Design the left half of the upper nose of a cargo drone. It covers the batteries and meets its right-hand counterpart on the centre line. Datum: x aft from the nose, y outboard, z up.

- Lower edge: a seam with the fuselage shell, rising from z = 426 at x = −20 to z = 446 at x = 490.
- Rear edge: at x = 490, the fuselage shell up to z = 677 and a removable hatch above that, with a 1 mm gap. At x = 470 the fuselage is 340 wide at z = 450 and its crown is at z = 731; run smoothly into that.
- Front: a round cap, 35 across, at x = 3, z = 426.
- Antenna window: 182 long, measured up the slope and centred on x = 146, z = 570, over whatever stands above a plane through that point that rises aft at 36 degrees. Leave 1 mm round it.
- Inside: a battery from x = 285 aft, out to y = 116 and up to z = 574, its upright corners rounded at 11.6.

Frames behind it will be cut to your inner face. It flies at 27 m/s in sun and light rain. 60 a year.

The air load at 27 m/s is only about 450 Pa, so this is a fairing that needs stiffness and a good surface, not strength. At 60 a year I form it from 2.1 mm ABS over a plug, trim it on a router and paint it.

Splitting the nose on the centre line lets each half come off its plug sideways. That only works if the crown is not parallel to the pull, so the surface there keeps about 3.5 degrees of draft.

The battery's upper outer edge sets how full the shoulders are; the section passes it with about 3 mm to spare at its rounded front corner, the tightest place. A battery with square corners would have only 1 mm there. Ahead of it the nose tapers freely down to the cap.

The edges at shell, hatch and window are each cut back 0.5 mm from the seam's middle, and the neighbour does the same, which gives 1 mm. The lower rear corner is rounded at 19.5 mm to keep the gap even round the shell's corner of 20.5 mm, which turns inward and would crack if it were sharp. The cowl's own inward corners are at the window, and are rounded at 10.5 mm for the same reason.

CAD program (build123d, mm):

```python
"""Left nose cowl. Outboard is -y here: the right half is built first, then mirrored."""

import math
from bisect import bisect
from functools import cache
from build123d import *

BUTT = 0.16
HULL_WALL = 2.1
SEAM = 1  # gap round hatch, cowl and lid
HULL = [
    (0, 12, 414, 438, 2.0, 2.0, 426, 0.2),
    (30, 47, 367, 487, 2.1, 2.2, 426, 0.12),
    (100, 87, 326, 565, 2.15, 2.45, 428, 0.09),
    (220, 127, 299, 642, 2.25, 3.15, 432, 0.075),
    (470, 170, 278, 731, 2.3, 3.7, 450, 0.065),
    (800, 188, 270, 787, 2.5, 2.9, 485, 0.065),
    (1300, 192, 271, 813, 2.6, 2.5, 530, 0.065),
    (1700, 186, 282, 811, 2.9, 2.4, 572, 0.065),
    (2040, 168, 302, 781, 3.7, 2.15, 616, 0.065),
    (2250, 137, 340, 766, 4.0, 2.05, 650, 0.07),
    (2420, 98, 420, 757, 3.5, 2.1, 678, 0.08),
    (2580, 47, 558, 753, 2.9, 2.4, 695, 0.095),
]
HULL_STATIONS, HULL_SPANS = 44, 16
NOSE_X, TAIL_X, NOSE_Z = 3, 2570, 426
HATCH_X = (490, 2025)
COWL_Z, COWL_R = 446, 20  # the cowl's lower seam rises from the nose to this height at the hatch
LID_AT, LID_SLOPE, LID_LENGTH, LID_R = (146, 570), 36, 182, 10
ALONG = Plane.XZ.location
LID = Pos(LID_AT[0], 0, LID_AT[1]) * Rot(0, -LID_SLOPE, 0)


def steps(first, last, count):
    return [first + (last - first) * k / count for k in range(count + 1)]


def curve(points):
    return Edge.make_spline([Vector(p) for p in points], parameters=list(range(len(points))))


def loop(*runs):
    """A closed wire through corners (points) and fair curves (lists of points)."""
    ends = [(Vector(run[0]), Vector(run[-1])) if isinstance(run, list) else (Vector(run), Vector(run)) for run in runs]
    edges = []
    for run, (_, last), (following, _) in zip(runs, ends, ends[1:] + ends[:1]):
        if isinstance(run, list):
            edges.append(curve(run))
        if (following - last).length > 1e-6:
            edges.append(Edge.make_line(last, following))
    return Wire(edges)


def area(*runs):
    face = Face(loop(*runs))
    return face if face.normal_at().Z > 0 else -face


def window(x0, x1, y0, y1, radius=0):
    face = area((x0, y0), (x1, y0), (x1, y1), (x0, y1))
    return face.fillet_2d(radius, face.vertices()) if radius else face


def rounded(*corners):
    """A polygon of corners (x, y, radius)."""
    face = area(*[corner[:2] for corner in corners])
    for x, y, radius in corners:
        if radius:
            face = face.fillet_2d(radius, [face.vertices().sort_by_distance((x, y, 0))[0]])
    return face


def prism(outline, reach):
    """What an outline covers, so far to both sides."""
    normal = outline.normal_at()
    return Solid.extrude(Pos(normal * -reach) * outline, normal * 2 * reach)


def battens(rows, measure=float):
    """Natural cubic splines through the columns of a table, as a function of its first column."""
    knots = [measure(row[0]) for row in rows]
    gaps = [b - a for a, b in zip(knots, knots[1:])]
    columns = list(zip(*rows))[1:]
    bends = [[0.0] * len(knots) for _ in columns]
    for v, bend in zip(columns, bends):
        for k in list(range(1, len(knots) - 1)) * 30:
            kink = (v[k + 1] - v[k]) / gaps[k] - (v[k] - v[k - 1]) / gaps[k - 1]
            bend[k] = (6 * kink - gaps[k - 1] * bend[k - 1] - gaps[k] * bend[k + 1]) / (2 * (gaps[k - 1] + gaps[k]))

    @cache
    def row(x):
        k = min(max(bisect(knots, measure(x)) - 1, 0), len(knots) - 2)
        a, b = (knots[k + 1] - measure(x)) / gaps[k], (measure(x) - knots[k]) / gaps[k]
        return [a * v[k] + b * v[k + 1] + ((a ** 3 - a) * m[k] + (b ** 3 - b) * m[k + 1]) * gaps[k] ** 2 / 6 for v, m in zip(columns, bends)]

    return row


hull_row = battens(HULL, lambda x: math.sqrt(x + 3))  # fair over the root of x, which rounds the nose


def oval(angle, fullness):
    c, s = math.cos(math.radians(angle)), math.sin(math.radians(angle))
    reach = (abs(c) ** fullness + abs(s) ** fullness) ** (-1 / fullness)
    return reach * c, reach * s


def hull_surface(x, angle):
    """The right side's outer face: -90 degrees is the keel, 90 the crown."""
    half, keel, crown, above, below, widest, draft = hull_row(x)
    across, up = oval(angle, above if angle > 0 else below)
    height = crown - widest if angle > 0 else widest - keel
    return Vector(x, BUTT / 2 + half * across, widest + (height - draft * half * abs(across)) * up)


def hull_normal(x, angle):
    return (hull_surface(x, angle + 0.05) - hull_surface(x, angle - 0.05)).cross(hull_surface(x + 0.05, angle) - hull_surface(x - 0.05, angle)).normalized()


def hull_point(x, angle, depth=0):
    """The point of station x that lies so deep under the outer face."""
    n = hull_normal(x, angle)
    return hull_surface(x, angle) - Vector(0, n.Y if abs(angle) < 90 else 0, n.Z) * (depth / (1 - n.X ** 2))


def hull_side(x, depth):
    return [hull_point(x, angle, depth) for angle in steps(-90, 90, HULL_SPANS)]


def stations(first=0, last=HULL[-1][0]):
    """Loft stations, closer at nose and tail, that cover first to last."""
    every = [NOSE_X - 1 + (HULL[-1][0] - NOSE_X) * (1 - math.cos(turn)) / 2 for turn in steps(0, math.pi, HULL_STATIONS)]
    return every[max(bisect(every, first) - 2, 0):bisect(every, last) + 2]


def hull_sheet(line, xs, frame=Location(), depths=(0, HULL_WALL)):
    return Solid.make_loft([frame.inverse() * loop(line(x, depths[0]), line(x, depths[1])[::-1]) for x in xs])


def cowl_outline(gap):
    """Side view of what lies above the nose seam and ahead of the hatch."""
    return rounded((-20, NOSE_Z + gap, 0), (HATCH_X[0] - gap, COWL_Z + gap, COWL_R - gap), (HATCH_X[0] - gap, 860, 0), (-20, 860, 0))


def lid_outline(gap):
    return window(gap - LID_LENGTH / 2, LID_LENGTH / 2 - gap, gap, 70, LID_R - gap)


def make_cowl():
    with BuildPart() as cowl:
        add(hull_sheet(hull_side, stations(0, HATCH_X[0])))
        add(prism(ALONG * (cowl_outline(SEAM / 2) & window(NOSE_X, TAIL_X, 200, 900)), 250), mode=Mode.INTERSECT)
        extrude(LID * ALONG * lid_outline(-SEAM / 2), amount=250, both=True, mode=Mode.SUBTRACT)
    return cowl.part


cowl = make_cowl()
piece = cowl

with BuildPart() as left:
    mirror(piece, about=Plane.XZ)

result = left.part
```
